Crew climb on this seabed vehicle while it stands on the ship's deck for refit. Give them a rail hoop to hold.

It stands on a flat sill plate, 2,740 mm long and 300 mm wide, whose top is the datum. Two straight knee rails, 42 mm in diameter, will run between its legs with their axes at 1,030 and 1,470 mm, and should meet straight tube. The top bar has to be at least 1.5 m up, and thin enough to grip.

Load: 1 kN sideways at the middle of the top bar. Between refits it spends months under the sea. We need four a year.

One bent tube makes legs and top bar without a joint at hand height, and a tube bender needs no special tooling for four pieces.

I choose S355 tube of 48 × 5 mm, which a gloved hand can close round. Each leg takes half of the 1 kN. At the sill that is 0.5 kN × 1,680 mm = 0.84 kN m on a section modulus of 6.6 cm³, or 127 MPa. The 5 mm wall also leaves something for rust.

The bends have a centre-line radius of 150 mm, about three diameters. With the top bar's axis at 1,680 mm they begin at 1,530 mm, above the upper knee rail's top edge at 1,491, so both knee rails meet straight legs. The legs stand 2,580 mm apart, which leaves 80 mm of sill beyond each axis for the weld.

The model, in CadQuery:

```python
"""Handrail."""

import cadquery as cq

HANDRAIL_D = 48
HANDRAIL_WALL = 5
HANDRAIL_L = 2580
HANDRAIL_H = 1680
HANDRAIL_R = 150

path = (
    cq.Workplane("XZ")
    .moveTo(-HANDRAIL_L / 2, 0)
    .lineTo(-HANDRAIL_L / 2, HANDRAIL_H - HANDRAIL_R)
    .tangentArcPoint((HANDRAIL_R, HANDRAIL_R))
    .lineTo(HANDRAIL_L / 2 - HANDRAIL_R, HANDRAIL_H)
    .tangentArcPoint((HANDRAIL_R, -HANDRAIL_R))
    .lineTo(HANDRAIL_L / 2, 0)
)

result = (
    cq.Workplane("XY", origin=(-HANDRAIL_L / 2, 0, 0))
    .circle(HANDRAIL_D / 2)
    .circle(HANDRAIL_D / 2 - HANDRAIL_WALL)
    .sweep(path)
)
```
